This housing carries the elbow joint at the end of a robot's telescopic arm. Datum: elbow axis, x toward the arm, z from the reducer's seat into the housing.
- Reducer, from outside: body 90, twelve M4 on 102. They end in the motor's flange, which lies at z = 12.
- Motor: 109.6 across, reaching z = 83.5. A hollow lid covers it.
- Arm's foot plate at x = 117, 112 high: M5 screws at y = ±49.5, z = 21 and 85; 4 mm dowels at y = ±49.5, z = 53. Harness bush, 20 diameter, at y = −22, z = 59.
- Servo drive: two M3 screws 47 apart, at x = 72, z = 12.
- A track stands at z = 101 when the arm is folded; the lid with its screws needs 8 mm.
- 104 N m about the axis, peak 176.
- Hosed down.
- 60 a year.

Motor, drive and harness need a deep, dry room, and the reducer a stiff seat. At 60 a year I hollow the housing out of a 6061-T6 block and anodise it.

Its round end has a radius of 61 mm and 3 mm walls, which clears the motor's flange by 3.2 mm, and by 0.2 mm where the wall swells round a screw. The floor is 12 mm thick at the reducer; pockets from outside thin it to 2.5 mm towards the arm, beside the drive's screws.

At the foot the corners stay solid for M5 threads. The peak torque pulls each screw there with 176 / (2 × 0.099) = 890 N. Between the corners the end wall is only 4 mm.

The walls end at z = 90.5, which leaves 10.5 mm to the track for the lid. Eleven M3 screws hold the lid. Lid, foot plate and reducer's flange are bedded in sealant, as their flat faces alone would let the hose's water in.

CAD program (CadQuery, mm):

```python
"""Elbow housing. Here the reducer's seat lies at z = 70, not at 0."""

import math
import cadquery as cq

LEAD_IN = 0.5
PITCH = {3: 0.5, 5: 0.8}
CORE = {3: 2.5, 5: 4.2}
CLEAR = {4: 4.5}
SHORT_DOWEL = 10
ARM_WALL, BOSS_D = 3, 6.5  # the arm's milled housings, and their swellings round a cover screw
SMALL_DRIVE_SPAN = 47
J25_PCD, J25_BODY, J25_SEAT = 102, 90, 12
ARM_Y = 123
UPPER_ARM = 562
TUBE_END = 430
COLLAR_T = 5
SLIDE_END = TUBE_END + COLLAR_T
ELBOW_BUSH = (16, 20)
HARNESS_OUT = (-22, -6)
ELBOW_R = 61
ELBOW_SEAT = 70
ELBOW_FACE = 160.5
ELBOW_H = 112
FOOT_T = 10
FOOT_SCREWS = (49.5, 32)
ELBOW_L = UPPER_ARM - SLIDE_END - FOOT_T
ELBOW_DRIVE_X, END_WALL, SCREW_INSET = 72, 4, 2.75


def polar(radius, angle, centre=(0, 0)):
    a = math.radians(angle)
    return centre[0] + radius * math.cos(a), centre[1] + radius * math.sin(a)


def ring(pcd, count, start=0, centre=(0, 0)):
    return [polar(pcd / 2, start + k * 360 / count, centre) for k in range(count)]


def corners(x, y):
    return [(a * x, b * y) for a, b in ((1, 1), (-1, 1), (-1, -1), (1, -1))]


def nosed(radius, z, *points):
    """A round end about the origin, with tangents to the first and the last of the points."""
    first, last = [
        polar(radius, math.degrees(math.atan2(y, x) + side * math.acos(radius / math.hypot(x, y))))
        for (x, y), side in ((points[0], -1), (points[-1], 1))
    ]
    return (
        cq.Workplane("XY", origin=(0, 0, z))
        .polyline([first, *points, last])
        .threePointArc((-radius, 0), first)
        .close()
    )


def hollow(inside, screws, r, boss=BOSS_D):
    """A pocket whose wall swells round each screw; r suits the mill."""
    bosses = (
        cq.Workplane("XY", origin=(0, 0, floor))
        .pushPoints(screws)
        .circle(boss / 2)
        .extrude(ELBOW_FACE - floor)
    )
    wire = inside.cut(bosses).faces(">Z").val().outerWire()
    wire = wire.offset2D(-r)[0].offset2D(r)[0]
    return (
        cq.Workplane("XY", origin=(0, 0, ELBOW_FACE))
        .add(wire)
        .toPending()
        .extrude(floor - ELBOW_FACE)
    )


def tapped(body, plane, points, m, depth):
    """Blind threads, drilled two and a half pitches deeper."""
    return (
        body.copyWorkplane(plane)
        .pushPoints(points)
        .hole(m, depth)
        .copyWorkplane(plane)
        .pushPoints(points)
        .hole(CORE[m], depth + 2.5 * PITCH[m])
    )


FOOT_HOLES, FOOT_DOWELS = corners(*FOOT_SCREWS), ring(2 * FOOT_SCREWS[0], 2)
ELBOW_SCREWS = [polar(ELBOW_R - SCREW_INSET, a) for a in (100, 140, 180, 220, 260)] + [
    (x, s * (ELBOW_R - SCREW_INSET - x * (ELBOW_R - ELBOW_H / 2) / ELBOW_L))
    for x in (32, 72, 102)
    for s in (-1, 1)
]
ELBOW_EARS = ring(SMALL_DRIVE_SPAN, 2, 90, (ELBOW_DRIVE_X, 0))

floor, ear = ELBOW_SEAT + J25_SEAT, SMALL_DRIVE_SPAN / 2


def elbow_room():
    """The corners at the foot stay full for its screws."""
    h, x = ELBOW_H / 2 - ARM_WALL + 0.5, ELBOW_L - 13
    half = [(x, h), (x, h - 11), (ELBOW_L - END_WALL, h - 18)]
    inside = (
        nosed(ELBOW_R - ARM_WALL, floor, *[(u, -v) for u, v in half], *half[::-1])
        .extrude(ELBOW_FACE - floor)
        .edges("|Z")
        .filter(lambda e: min(abs(abs(e.Center().y) - y) for y in (h, h - 18)) < 0.01)
        .fillet(8.5)
        .edges("|Z")
        .filter(lambda e: abs(abs(e.Center().y) - (h - 11)) < 0.01)
        .fillet(1)
    )
    return hollow(inside, ELBOW_SCREWS, 8.2)


seat = cq.Workplane(cq.Plane((0, 0, ELBOW_SEAT), (1, 0, 0), (0, 0, -1)))
inner_floor = cq.Workplane("XY", origin=(0, 0, floor))
rim = cq.Workplane("XY", origin=(0, 0, ELBOW_FACE))
foot = cq.Workplane("YZ", origin=(ELBOW_L, 0, ARM_Y))

housing = (
    nosed(ELBOW_R, ELBOW_SEAT, (ELBOW_L, -ELBOW_H / 2), (ELBOW_L, ELBOW_H / 2))
    .extrude(ELBOW_FACE - ELBOW_SEAT)
    .edges("|Z and >X")
    .fillet(2)
    .cut(elbow_room())
)

for y0, y1 in ((-50, -ear - 3.5), (3.5 - ear, ear - 3.5), (ear + 3.5, 50)):
    pocket = (
        cq.Workplane("XY", origin=(60, y0, ELBOW_SEAT))
        .box(ELBOW_L - 14 - 60, y1 - y0, floor - 2.5 - ELBOW_SEAT, centered=False)
        .edges("|Z")
        .fillet(7)
    )
    housing = housing.cut(pocket)

housing = (
    housing.copyWorkplane(seat)
    .hole(J25_BODY, J25_SEAT)
    .faces("<Z")
    .edges("%CIRCLE")
    .filter(lambda e: abs(e.radius() - J25_BODY / 2) < 0.01)
    .chamfer(LEAD_IN)
    .copyWorkplane(seat)
    .pushPoints(ring(J25_PCD, 12))
    .hole(CLEAR[4], J25_SEAT)
)
housing = tapped(housing, inner_floor, ELBOW_EARS, 3, 7)
housing = tapped(housing, rim, ELBOW_SCREWS, 3, 8)
housing = tapped(housing, foot, FOOT_HOLES, 5, 9)
housing = (
    housing.copyWorkplane(foot)
    .pushPoints(FOOT_DOWELS)
    .hole(4 + 0.02, SHORT_DOWEL / 2 + 1)  # the dowels slip into this piece
    .copyWorkplane(foot)
    .pushPoints([(HARNESS_OUT[0], -HARNESS_OUT[1])])
    .hole(ELBOW_BUSH[1], END_WALL)  # the harness
)

result = housing
```
